Between a thin steel cup and the bracket that carries its handle sits a plate that spreads the handle's load over the wall. Datum: the cup's axis and base plane; the handle points to +x.

- Lie on the cup's outside, 47.5 mm radius, wall 1.5 mm, and be welded to it without piercing it.
- Give a 50 mm radius face to the ends of the bracket's two splayed flanges. Their outer faces run from 8.8 mm off the middle plane at z = 68.5 to 17.7 mm at z = 89.6.
- Carry 18.8 N m that lifts the handle's far end.
- Stay, weld included, inside the handle's hollow root: about 40 mm wide at z = 89, 34 mm at z = 76 and 11 mm at z = 65, with its top near z = 95.
- Make 100,000 a year, for use in dishwashers.

Welded straight to the cup, the bracket would load the 1.5 mm wall along two thin edges. A plate between them turns those lines into one closed seam.

The cup's radius and the bracket's face fix the thickness at 2.5 mm. I choose 304 stainless, blanked, pressed to the curve and trimmed.

The outline follows the bracket's splay: before rounding, 38 mm wide at the top, z = 93.8, and 13 mm at the bottom, z = 65.6. Both flange ends land on the plate, and about 1 mm is left all round for the weld bead inside the handle's root. The 28 mm height is what resists the moment: 18.8 N m over it is about 670 N, pushing in at the top and pulling out at the bottom. Corners are rounded, 5 mm at the top and 10 mm at the bottom, so that the seam runs on without a sharp turn.

CAD program (FreeCAD, mm):

```python
"""Handle saddle."""

import FreeCAD as App
import Part
from FreeCAD import Vector

CUP_R = 47.5
SADDLE_T = 2.5
SADDLE_R = CUP_R + SADDLE_T
HANDLE_SADDLE = [(19, 93.8, 5), (16.2, 76, 20), (6.5, 65.6, 10)]


def both_sides(corners):
    """Corners of one half, and their mirror image."""
    return [*corners, *[(-u, v, r) for u, v, r in reversed(corners)]]


def cup_body(r=CUP_R):
    return Part.makeCylinder(r, 130).rotated(Vector(0, 0, 0), Vector(0, 0, 1), 90)


corners = both_sides(HANDLE_SADDLE)

points = [Vector(0, u, v) for u, v, r in corners]
outline = Part.makePolygon(points + points[:1])
saddle = Part.Face(outline).extrude(Vector(2 * CUP_R, 0, 0))
for u, v, r in corners:
    middle = Vector(CUP_R, u, v)
    edge = min(saddle.Edges, key=lambda e: e.CenterOfMass.distanceToPoint(middle))
    saddle = saddle.makeFillet(r, [edge])

saddle = saddle.common(cup_body(SADDLE_R).cut(cup_body()))

result = saddle
Part.show(result)
```
